Design the wheel that drives a rubber tread on a small indoor robot, two per robot and 200,000 a year. Along its axis, from the tread's middle plane with outward positive, the gearmotor's 3 mm D shaft (2.5 over the flat) runs from -0.5 to +9.5 mm, the socket round the motor reaches 9.2 mm from the axis and ends at +1, the frame's plate is at -14.6, and a 4.2 mm bearing hole in the side panel runs from +10.9 to +15.9. The stretched tread is 25.8 mm wide, with a band 1.5 thick, lies at 13 mm radius and has inner teeth at 7.25 mm pitch, 12 wide, 1.2 high and 2.6 tapering to 1.6 thick; it pulls with 6 N in all, slips at 28 mN·m, and must not wander off sideways. The gearbox may be pushed with no more than about 50 N in assembly.

The motor socket takes up the wheel's inner half, so the wheel is a hollow cup with its web just outboard of the socket, and its hub 0.5 mm clear of it. Acetal suits the dry bearing and moulds well. A 4 mm journal runs in the panel and keeps the wheel from tilting when the tread is loaded off its middle. It hardly relieves the gearbox: the tread pulls about 1 mm from the gearbox's front bearing and 13 mm from the journal, so the bearing carries some 5.6 N of the 6 N, and the gearmotor must be rated for that.

Twelve grooves match the tooth pitch along the middle of the tread's band, at 13.75 mm radius: 7.2 mm against 7.25. Six are open outward and six inward, and their closed ends leave the teeth 0.4 mm of play each way. Inward, the flange meets the tread's edge sooner, after 0.2 mm. That guides the tread from both sides with a flange on the inner side only, so the wheel parts at the flange in a two-plate mould with no slides. Fingers on the core form the inward grooves.

The D bore is 0.02 mm loose for most of its length and 0.02 mm tight over the last 1.5 mm. The flat carries the torque, and the short, light grip limits the push on the gearbox. A grip 0.04 mm tight would press the 6.6 mm hub on the shaft with about 20 MPa over 14 mm², which at a friction of 0.2 takes some 55 N, over the 50 N allowed. At 0.02 mm it takes about 28 N, which leaves about 0.016 mm for the tolerances of bore and shaft before the push reaches 50 N. Should the grip come out looser, the side panel keeps the wheel on the shaft anyway.

The model, in CadQuery:

```python
"""Sprocket. Along z, outward from its flange's inner face, which lies 14.1 mm inboard of the tread's middle plane; hollow toward the motor's socket.
TREAD_X, WHEEL_X, MOTOR_FACE_X, HUB_END and JOURNAL_END count from the robot's middle."""

import math
import cadquery as cq

WALL, THIN = 1.8, 1.5  # shells, and inner walls
DRAFT = 0.6
GAP = 0.2  # between mouldings that only lie side by side
LEAD_IN = 0.3
TREAD_X = 34
TREAD_W = 25.8
WHEEL_R, FLANGE_R, FLANGE_T = 13, 13.9, 1
WHEEL_W = TREAD_W + 2 * (GAP + FLANGE_T)
WHEEL_X = TREAD_X - WHEEL_W / 2
TOOTH_H, TOOTH_ROOT, TOOTH_TIP, TOOTH_W, GROOVES = 1.2, 2.6, 1.6, 12, 12
TOOTH_PLAY = 0.4  # to each side, in the wheels' grooves
WHEEL_BORE_R, HUB_D, HUB_END = 10.3, 6.6, 44.7
GRIP_L, GRIP_TIGHT, BORE_EASE = 1.5, 0.02, 0.02  # the sprocket's bore is tight only at the shaft's tip, as the gearbox takes the push
JOURNAL_D = 4
JOURNAL_END = 49.5
MOTOR_FACE_X = 33.5
SHAFT_D, SHAFT_FLAT, SHAFT_L = 3, 2.5, 10


def sprocket_groove(way):
    """A groove on +x, open outward (1) or inward (-1), that widens toward its open end."""
    root = WHEEL_R - TOOTH_H - 0.1
    z = WHEEL_W / 2 - way * (TOOTH_W / 2 + TOOTH_PLAY)
    depth = (WHEEL_W + TOOTH_W + 2) / 2
    closed_end = cq.Wire.makePolygon(
        [
            cq.Vector(root, -TOOTH_TIP / 2 - 0.2, z),
            cq.Vector(WHEEL_R + 1, -TOOTH_ROOT / 2 - 0.8, z),
            cq.Vector(WHEEL_R + 1, TOOTH_ROOT / 2 + 0.8, z),
            cq.Vector(root, TOOTH_TIP / 2 + 0.2, z),
        ],
        close=True,
    )
    open_end = closed_end.offset2D(depth * math.tan(math.radians(DRAFT)), "intersection")[0]
    return cq.Solid.makeLoft([closed_end, open_end.translate(cq.Vector(0, 0, way * depth))])


length, foot, top = WHEEL_W - FLANGE_T - GAP, MOTOR_FACE_X + THIN + 0.5 - WHEEL_X, HUB_END - WHEEL_X
web, tip, r = foot + 0.6, JOURNAL_END - WHEEL_X, WHEEL_BORE_R

sprocket = (
    cq.Workplane("XZ")
    .polyline([
        (0, foot), (HUB_D / 2, foot), (HUB_D / 2 + 0.05, web), (r - 0.2, web), (r, 0),
        (FLANGE_R - 0.4, 0), (FLANGE_R, 0.4), (FLANGE_R, FLANGE_T), (WHEEL_R + 0.1, FLANGE_T), (WHEEL_R - 0.17, length),
        (r - 0.1, length), (r - 0.2, web + WALL), (HUB_D / 2 + 0.05, web + WALL), (HUB_D / 2 - 0.05, top),
        (JOURNAL_D / 2, top), (JOURNAL_D / 2 - 0.05, tip - 0.4), (JOURNAL_D / 2 - 0.4, tip), (0, tip),
    ])
    .close()
    .revolve(360, (0, 0, 0), (0, 1, 0))
)

# Half of the grooves are open outward and half inward, so that their closed ends guide the tread's teeth from both sides
for i in range(GROOVES):
    groove = sprocket_groove(-1 if i % 2 else 1)
    sprocket = sprocket.cut(cq.Workplane(obj=groove.rotate(cq.Vector(0, 0, 0), cq.Vector(0, 0, 1), i * 360 / GROOVES)))

for play, short in ((-GRIP_TIGHT, 0), (BORE_EASE, GRIP_L)):  # D bore for the gearmotor's shaft, 3 with 2.5 over the flat
    bore_r = (SHAFT_D + play) / 2
    flat = SHAFT_FLAT - SHAFT_D / 2 + play / 2
    half = math.sqrt(bore_r**2 - flat**2)
    bore = (
        cq.Workplane("XY", origin=(0, 0, foot))
        .moveTo(-half, flat)
        .threePointArc((0, -bore_r), (half, flat))
        .close()
        .extrude(MOTOR_FACE_X + SHAFT_L - WHEEL_X - foot - short)
    )
    sprocket = sprocket.cut(bore)

lead_in = cq.Solid.makeCone(SHAFT_D / 2 + LEAD_IN, SHAFT_D / 2 + LEAD_IN - 0.8, 0.8, cq.Vector(0, 0, foot), cq.Vector(0, 0, 1))
sprocket = sprocket.cut(cq.Workplane(obj=lead_in))

result = sprocket
```
